This lid closes a small gear motor; four go in each toy, 200,000 a year. Datum: output axis on z, split at z = 0, lid below.

The other half sets the outline: nose radius 11.4, tail end x -58, sides y -13 and 6 along the motor, and out to y 13.5 beside the gears. It has 2 mm holes at (-22, -10) and (-8.6, 10.4), a screw post at (-21, -15.5) for a 2.2 mm screw, and mounting ears with 2.9 mm holes at (-34, 9.6) and (-44, 9.6).

Inside lie:
- a motor along x at y -3.5, front face x -27.5, 25 long, 15.1 wide, 20.1 high, with a 6.1 mm front boss and a 10 mm rear one;
- two 2 mm gear pins reaching z -10, at (-20.16, 5) and (-11.5, 0), whose gears end at z -7.6 and -7.1;
- the output's journal, down to z -10: 6.6 mm at the gear, and drafted to 6.45 mm at its end.

Two 1.2 mm leads leave by the tail, one through each half. The last mesh carries 15 N.

The lid must carry one end of both gear pins and of the output, so its accuracy matters more than its strength. It is injection moulded ABS with 1.5 mm walls, open toward the split, and all bores lie along the pull.

Two bosses hold the gear pins in 2 mm bores and stop 0.2 mm short of the gears. With the other half supporting the opposite ends, the pins do not hang free under the 15 N mesh load. A blind 6.65 mm bore carries the output's journal.

Ribs ahead of and behind the motor fix it along x, and a half-round seat in the front rib centres its boss. Two 1.92 mm pegs enter the other half's holes and line up the bores before the single screw closes the case. The posts under them are 3.4 mm at the split and widen toward the floor. At 4 mm the one at (-8.6, 10.4) would bulge through the case's side, by up to 0.23 mm near the floor, and make an undercut of 0.11 mm in the mould; at 3.4 mm it stays 0.07 mm inside.

The slot in the tail narrows to 1.0 mm at its end. A 1.2 mm lead jams in it, so a tug does not reach the motor's terminal. The ears are 1.5 mm thick.

The part in CadQuery (millimetres):

```python
"""Module lid."""

import math
import cadquery as cq

RIB_DRAFT = 0.6  # ribs, bosses and bores
SCREW_CLEAR = 2.9
SMALL_CLEAR = 2.4
LEAD_IN = 0.4  # chamfer on the pegs' tips; the bores have 0.3
FINE = 0.5
WORM_D = 5
WORM_WHEEL_Z, FINE_PINION_Z, MIDDLE_Z, OUTPUT_Z = 24, 10, 30, 36
MIDDLE_AT = (-FINE * (FINE_PINION_Z + OUTPUT_Z) / 2, 0)
WORM_WHEEL_WAY = math.radians(150)
WORM_WHEEL_AT = (
    MIDDLE_AT[0] + FINE * (FINE_PINION_Z + MIDDLE_Z) / 2 * math.cos(WORM_WHEEL_WAY),
    MIDDLE_AT[1] + FINE * (FINE_PINION_Z + MIDDLE_Z) / 2 * math.sin(WORM_WHEEL_WAY),
)
MOTOR_AT = (-27.5, WORM_WHEEL_AT[1] - (FINE * WORM_WHEEL_Z + WORM_D) / 2)
CASE_HALF, CASE_WALL, NOSE_R = 11.7, 1.5, 11.4
CASE_OUTLINE = ((0, NOSE_R), (-18, 13.5), (-25, 13.5), (-29.5, 8.5), (-29.5, 6), (-58, 6), (-58, -13), (-18, -13), (0, -NOSE_R))
CASE_EARS, CASE_PEGS, CASE_SCREW = ((-34, 9.6), (-44, 9.6)), ((-22, -10), (-8.6, 10.4)), (-21, -15.5)
EAR_T, HUB_D = 1.5, 6.6
MOTOR_L = 25
MOTOR_BOSS = 6.1
END_BOSS = 10
WIRE_D, PINCH = 1.2, 0.2  # slots that relieve a lead are so much narrower


def shrunk(outline, by):
    """The outline with every side moved in."""
    points = [cq.Vector(*p) for p in outline]
    up = cq.Vector(0, 0, 1)
    inward = [up.cross((b - a).normalized()) for a, b in zip(points, points[1:] + points[:1])]
    return [(p + (m + n) * (by / (1 + m.dot(n)))).toTuple()[:2] for p, m, n in zip(points, inward[-1:] + inward, inward)]


def slope(length, draft):
    return abs(length) * math.tan(math.radians(draft))


def block(start, end, u0, u1, v0, v1, draft):
    """A rectangular post or slot from one height to another; draft narrows it toward the end."""
    by = 2 * slope(end - start, draft)
    return (
        cq.Workplane("XY", origin=((u0 + u1) / 2, (v0 + v1) / 2, start))
        .rect(u1 - u0, v1 - v0)
        .workplane(offset=end - start)
        .rect(u1 - u0 - by, v1 - v0 - by)
        .loft(ruled=True)
    )


def peg(start, end, at, d, draft):
    """A round post or hole from one height to another; draft narrows it toward the end."""
    way = cq.Vector(0, 0, math.copysign(1, end - start))
    cone = cq.Solid.makeCone(d / 2, d / 2 - slope(end - start, draft), abs(end - start), cq.Vector(*at, start), way)
    return cq.Workplane(obj=cone)


def lead_in(mouth, at, d, size=LEAD_IN):
    """The chamfer at the mouth of a bore that runs on downward."""
    return peg(mouth, mouth - size - 0.2, at, d + 2 * size, 45)


def case_line(inset, z):
    corners = shrunk(CASE_OUTLINE, inset)
    return (
        cq.Workplane("XY", origin=(0, 0, z))
        .polyline(corners)
        .threePointArc((NOSE_R - inset, 0), corners[0])
        .close()
        .val()
    )


def case_body(inset=0):
    depth = CASE_HALF - inset
    return cq.Workplane(obj=cq.Solid.makeLoft([case_line(inset, 0), case_line(inset + slope(depth, RIB_DRAFT), -depth)], True))


floor, (front, across) = CASE_WALL - CASE_HALF - 0.3, MOTOR_AT
rear, (x, y) = front - MOTOR_L, CASE_SCREW
thrust = (-7.8, -7.3, -7.6)  # tops of the three bosses; the output's journal runs against the floor of its bore instead
axles = (WORM_WHEEL_AT, MIDDLE_AT, (0, 0))

ears = cq.Workplane("XY").polyline([(-29, 5.5), (-29, 13), (-47, 13), (-50, 5.5)]).close().extrude(-EAR_T)
lid = (
    case_body()
    .union(ears)
    .union(block(0, -EAR_T, x - 2.6, x + 2.6, y - 2.6, y + 3.4, RIB_DRAFT))  # for the screw that shuts the case
    .cut(peg(0, -EAR_T, CASE_SCREW, SMALL_CLEAR, -RIB_DRAFT))
    .cut(case_body(CASE_WALL))
)

cradle = (
    (front + 0.1, front + 1.4, -12, 1),
    (rear - 1.4, rear - 0.1, -12, across - END_BOSS / 2),
    (rear - 1.4, rear - 0.1, across + END_BOSS / 2, 5),
)
for u0, u1, v0, v1 in cradle:
    lid = lid.union(block(0, floor, u0 + 0.1, u1 - 0.1, v0 + 0.1, v1 - 0.1, -0.5))
for z, at, d in zip(thrust, axles, (4.4, 4.4, HUB_D + 2.6)):
    lid = lid.union(peg(z, floor, at, d, -RIB_DRAFT))
for at in CASE_PEGS:
    lid = lid.union(peg(0, floor, at, 3.4, -RIB_DRAFT))  # slim enough to stay inside the case's drafted side

lid = lid.cut(cq.Workplane("YZ", origin=(front, across, 0)).circle((MOTOR_BOSS + 0.1) / 2).extrude(2))

# A lead is jammed in its end, which relieves the motor's terminal.
end, half = CASE_OUTLINE[5][0], (WIRE_D - PINCH) / 2
lid = lid.cut(block(-7.4, 0, end - 1, end + 2.5, across - half, across + half, -2))

for at in (WORM_WHEEL_AT, MIDDLE_AT):
    lid = lid.cut(peg(-10.1, 0, at, 2, -RIB_DRAFT))
lid = lid.cut(cq.Workplane("XY").pushPoints(CASE_EARS).circle(SCREW_CLEAR / 2).extrude(-EAR_T))
for z, at, d in zip(thrust, axles, (2.1, 2.1, HUB_D + 0.2)):
    lid = lid.cut(lead_in(z, at, d, 0.3))
lid = lid.cut(cq.Workplane("XY").circle((HUB_D + 0.05) / 2).extrude(CASE_WALL - CASE_HALF))

for at in CASE_PEGS:
    lid = lid.union(peg(0, 2.4, at, 1.92, 2).faces(">Z").edges().chamfer(LEAD_IN))

result = lid
```
